- End stop for a deck that slides on ball rails. It keeps the left front carriage from running off its rail.
- Datum: the point on the rail's centreline, on the beam's face, where the carriage's front end must stop. Heights are measured up from the centreline, and "out" is away from the beam.
- The rail is 9 mm wide, stands 6.5 mm out and ends 10 mm ahead of the stop.
- The carriage's end face is 20 mm wide and lies 2 to 10 mm out.
- One M3 thread in the beam: 10.5 mm ahead, 9.5 mm up. It takes a button-head screw, whose head is 1.65 mm high.
- A rubber post under the deck sweeps past along the rail. It takes the space from 9 mm up, and from 5 mm out.
- Load: the stalled drive gives 230 N mm on a 6.4 mm radius, 36 N, shared by two stops: 18 N.
- Visible to the user, and wiped with ethanol. 150 a year.

The stop has to reach over the rail from a single screw beside it, and pass under the deck's post. It is laser-cut from 2 mm DC01, bent once and painted. This steel takes the 1 mm inside radius cold, where hard 6061-T6 sheet would crack.

- **Foot:** 8 x 10 mm, with its lower edge against the rail's flank. One screw would let it turn; the flank prevents that. Foot and screw head stand 3.65 mm out, inside the post's 5 mm.
- **Upright:** only 3.5 mm wide. It ends 8 mm above the rail's middle and so passes 1 mm below the post.
- **Finger:** 2.5 mm high, it crosses the rail with 0.5 mm of air and meets the carriage's end face 7 to 9.5 mm out.
- **Strength:** with all the load on the finger's middle, the upright's foot sees 18 x 7.25/(3.5 x 2²/6) = 56 MPa of bending and about 43 MPa of shear from twist. Together that counts as 93 MPa, below this steel's yield.

The part in build123d (millimetres):

```python
"""Left stop bracket. Its foot lies against the rail's flank, and its finger reaches over the rail, under the deck's post; the carriage meets it at x = 0.
Drawn with y up, z out from the beam and -x ahead."""

from collections import namedtuple
from build123d import *

CLEAR = {3: 3.4, 4: 4.5, 5: 5.5}
Guide = namedtuple("Guide", "rail_w rail_h pitch seat length width height gap holes thread")
MGN9H = Guide(9, 6.5, 20, 3, 39.9, 20, 10, 2, (16, 15), 3.5)
SHEET_T, BEND_R = 2, 1
BRACKET_FOOT, BRACKET_W, BRACKET_H, BRACKET_FINGER, BRACKET_SCREW = (8, 10), 3.5, 9.5, (12.5, 2.5), (-10.5, 9.5)
BACK = (0, 1, 0)


def drill(points, d, depth=None, z=0, face=None):
    """Holes in the part being built, from height z or from a face; a thread is drawn at its major diameter."""
    with Locations(face or Plane.XY.offset(z)), Locations(*points):
        Hole(d / 2, depth)


def folded(*middle):
    """The section of a bent sheet, from its middle line."""
    with BuildSketch() as section:
        with BuildLine():
            FilletPolyline(*middle, radius=BEND_R + SHEET_T / 2)
        trace(line_width=SHEET_T)
    return section.sketch


hand = 1

flank, (reach, width) = MGN9H.rail_w / 2, BRACKET_FINGER
with BuildPart() as bracket:
    with BuildSketch() as foot, Locations(BRACKET_SCREW):
        Rectangle(*BRACKET_FOOT)
        fillet(foot.vertices().group_by(Axis.Y)[-1], 2)
    extrude(amount=SHEET_T)
    with BuildSketch(Plane.XZ.offset(-flank)):
        add(folded((BRACKET_SCREW[0], SHEET_T / 2), (-SHEET_T / 2, SHEET_T / 2), (-SHEET_T / 2, BRACKET_H)))
    extrude(amount=BRACKET_W, dir=BACK)
    with Locations((0, flank, BRACKET_H)):
        Box(SHEET_T, reach, width, align=Align.MAX)
    drill([BRACKET_SCREW], CLEAR[3])
    if hand < 0:
        mirror(about=Plane.XZ, mode=Mode.REPLACE)

result = bracket.part
```
